- Two per robot, 3,000 a year. Each carries a mitre gear at one end and a spur gear at the other, in the wrist's twist drive.
- Datum: the back of the mitre gear. Distances run toward the spur gear, in millimetres.
- Mitre gear: bought, 12 mm keyed bore, finished to 11.97 for a press fit, 12 long, reaching from −12 to 0. A shim of about 1 mm behind it sets its mesh.
- Bearings: an angular contact pair, 30 × 47, 9 wide each, from 11 to 29.
- A loose spacer ring fills 29 to 35.
- Spur gear: 20 mm keyed bore, finished to 19.98 for a press fit, from 35 to 65. Its hub must clamp spacer and bearings, and it must stay removable.
- The gear room's cover begins at 70.
- Torque up to 22 N m, both ways; up to 3,000 rpm; grease.
- Fitting the spur gear must not push through the bearings.

Both gears overhang the bearings, so the shaft is thickest between them: 30 mm in the bearing pair, against a 34 mm shoulder. It steps down to 20 mm for the spur gear and 12 mm for the mitre gear. The 30 mm seat ends 1 mm short of the spur gear, so that the hub really presses on the spacer.

The 12 mm end is the weak place. Beside its keyway a circle of about 9.5 mm is left, and 22 N m gives 130 MPa in shear. 42CrMo4 hardened to 34 HRC carries that easily. The press fit takes the torque there: at a friction of 0.12 its 0.03 mm grips some 40 N m. The key alone would bear on the hub with about 400 MPa, so the gear must not be eased to a sliding fit.

An M10 thread in the spur end takes a screw that draws the gear on. The force then runs from shaft to gear and spares the bearings. A circlip groove holds the gear, with 0.4 mm left for a shim. The shaft is turned from bar, keyed and tapped while soft, hardened, and then ground on its three seats.

The model, in OpenSCAD:

```openscad
// Cross shaft. z = 0 is its mitre gear end, and z runs toward the spur gear; the brief's datum, the back of the mitre gear, is at z = 12.

$fn = 96;

SHIM = 1;
NIP = 0.02;  // interference of a bearing's one tight ring, half of it under small and thin inner rings; the other ring slides into its seat
LEAD = 0.5;  // lead-in chamfer
POINT = 118;  // drill point
eps = 0.5;

// Steps [diameter, up to z] from z = 0
CROSS_SHAFT = [[12, 12 + SHIM], [22, 18], [34, 23], [30 + NIP / 2, 46], [20 + NIP / 2, 81]];
shaft_length = CROSS_SHAFT[len(CROSS_SHAFT) - 1][1];

// Circlip groove
clip_seat = 20;
clip_root = 19;
clip_thick = 1.2;
clip_z = 77.4;

// Tapped hole in the spur gear end, M10
tap_d = 10;
tap_pitch = 1.5;
tap_length = 15;
drill_depth = 20;

// Keys: width, height, depth in the shaft, length
KEY_12 = [4, 4, 2.5, 10];
KEY_20 = [6, 4, 2.5, 22];
CROSS_KEYS = [6, 62];

// An edge is free where the shaft ends or the neighbouring step n is smaller.
function free(steps, k, n) =
    n < 0 || n >= len(steps) || steps[k][0] - steps[n][0] > 2 * LEAD;

// The [r, z] line of turned steps, each free edge chamfered.
function stepped(steps) = [
    for (k = [0 : len(steps) - 1])
        let (r = steps[k][0] / 2,
             start = k == 0 ? 0 : steps[k - 1][1],
             end = steps[k][1],
             low = free(steps, k, k - 1) ? [[r - LEAD, start], [r, start + LEAD]] : [[r, start]],
             high = free(steps, k, k + 1) ? [[r, end - LEAD], [r - LEAD, end]] : [[r, end]])
        for (p = concat(low, high)) p
];

module turned(steps) {
    rotate_extrude()
        polygon(concat(stepped(steps), [[0, steps[len(steps) - 1][1]], [0, 0]]));
}

module sleeve(bore, outside, length) {
    rotate_extrude()
        translate([bore / 2, 0])
            square([(outside - bore) / 2, length]);
}

// Drilled and tapped downward from z = 0.
module tapped_hole(d, pitch, depth, tap) {
    r = (d - pitch) / 2;
    tip = r / tan(POINT / 2);
    rotate_extrude()
        polygon([
            [0, -depth - tip], [r, -depth], [r, -tap],
            [d / 2, -tap], [d / 2, eps], [0, eps]
        ]);
}

// A round-ended key where it lies in a shaft along z, on the +x side.
module key_bar(key, shaft, z) {
    width = key[0];
    height = key[1];
    depth = key[2];
    length = key[3];
    translate([shaft / 2 - depth, 0, z])
        rotate([90, 0, 90])
            linear_extrude(height)
                hull()
                    for (side = [-1, 1])
                        translate([0, side * (length - width) / 2])
                            circle(d = width);
}

difference() {
    turned(CROSS_SHAFT);

    translate([0, 0, clip_z])
        sleeve(clip_root, clip_seat + 2, clip_thick + 0.1);

    key_bar(KEY_12, 12, CROSS_KEYS[0]);
    key_bar(KEY_20, 20 + NIP / 2, CROSS_KEYS[1]);

    translate([0, 0, shaft_length])
        tapped_hole(tap_d, tap_pitch, drill_depth, tap_length);
}
```
